- The carrier holds three planet gears and passes their torque to the tool spindle of an air motor.
- Datum: the rear face of its ball bearing, 8 x 16 x 5 mm, with an inner ring about 10.6 mm across.
- In front: the spindle's tang, 2.92 mm thick and 7 mm across, from 10 to 3.5 mm ahead of the datum. A nut ends where the tang begins. The tang is found by feel at assembly.
- Behind: planets 6 mm wide, from 5.6 to 11.6 mm, on three 2 m6 x 10 mm hardened pins at 4.8 mm radius, 120 degrees apart. A fixed ring at 11.7 mm keeps the pins in.
- Around it, from the datum back: a ring gear with a 13.8 mm bore.
- Stall torque 0.36 N m; free speed about 7,500 rpm. The spindle has precise bearings of its own, which the carrier must not disturb.
- Grease and oily air.
- 1,500 a year.

At stall each pin carries 360 N mm / (3 x 4.8 mm) = 25 N. The part is turned from 42CrMo4. Only the hub is nitrided, because the tang rubs in its slot; the disc stays soft so that the hard pins can be pressed in. The 8 mm bearing seat is ground.

The slot is 3 mm wide, which leaves the tang 0.08 mm of play, so the carrier passes torque without steering the spindle. It is 6.5 mm deep. The tang engages 6 mm and stops 0.5 mm short of the floor. Chamfers of 0.3 mm help it find the slot.

A 10.4 mm collar rests on the bearing's inner ring only and holds the disc 0.5 mm away from the outer one. The disc is 13.4 mm across, 0.2 mm clear of the ring gear all round, with 0.9 mm of metal outside the pins.

Its 5 mm thickness takes 1.99 mm holes, 4.2 mm deep plus the drill point. Pressed in 4.1 mm, the pins end 0.3 mm short of the fixed ring.

The part in CadQuery (millimetres):

```python
"""Carrier. z runs to the rear from the hub's front end; the datum, the bearing's rear face, is at z = 9.5."""

from math import radians, tan
import cadquery as cq

EDGE = 0.3
CARRIER_BEARING = (8, 16, 5)  # 688
HUB_D = CARRIER_BEARING[0]
COLLAR_D = 10.4
TANG_W = 3
TANG_L = 6.5
TANG_LEAD = 0.3
MODULE = 0.4
SUN_TEETH = 12
PLANET_TEETH = 12
PLANETS = 3
ORBIT_R = MODULE * (SUN_TEETH + PLANET_TEETH) / 2
CARRIER_D = 13.4
CARRIER_T = 5
CARRIER_COLLAR_L = 0.5
HUB_L = 9.5
PIN_SEAT_D = 1.99
PIN_SEAT_L = 4.2


def drilled(d, depth, point=140):
    """A blind hole with its drill point, down from the origin."""
    tip = depth + d / 2 / tan(radians(point / 2))
    return (
        cq.Workplane("XZ")
        .polyline([(0, 0), (d / 2, 0), (d / 2, -depth), (0, -tip)])
        .close()
        .revolve()
    )


CARRIER_L = HUB_L + CARRIER_COLLAR_L + CARRIER_T
CARRIER_OUT = [
    (0, 0),
    (HUB_D / 2 - EDGE, 0),
    (HUB_D / 2, EDGE),
    (HUB_D / 2, HUB_L),
    (COLLAR_D / 2, HUB_L),
    (COLLAR_D / 2, HUB_L + CARRIER_COLLAR_L),
    (CARRIER_D / 2, HUB_L + CARRIER_COLLAR_L),
    (CARRIER_D / 2, CARRIER_L - EDGE),
    (CARRIER_D / 2 - EDGE, CARRIER_L),
    (0, CARRIER_L),
]

carrier = cq.Workplane("XZ").polyline(CARRIER_OUT).close().revolve()

# slot for the spindle's tang
slot = cq.Workplane("XY").box(TANG_W, CARRIER_D, TANG_L, centered=(True, True, False))
carrier = carrier.cut(slot).edges("|Y").edges("<Z").chamfer(TANG_LEAD)

pin_seat = drilled(PIN_SEAT_D, PIN_SEAT_L, point=118).val()
pin_seats = (
    cq.Workplane("XY", origin=(0, 0, CARRIER_L))
    .polarArray(ORBIT_R, 90, 360, PLANETS)
    .eachpoint(lambda loc: pin_seat.moved(loc))
)

result = carrier.cut(pin_seats)
```
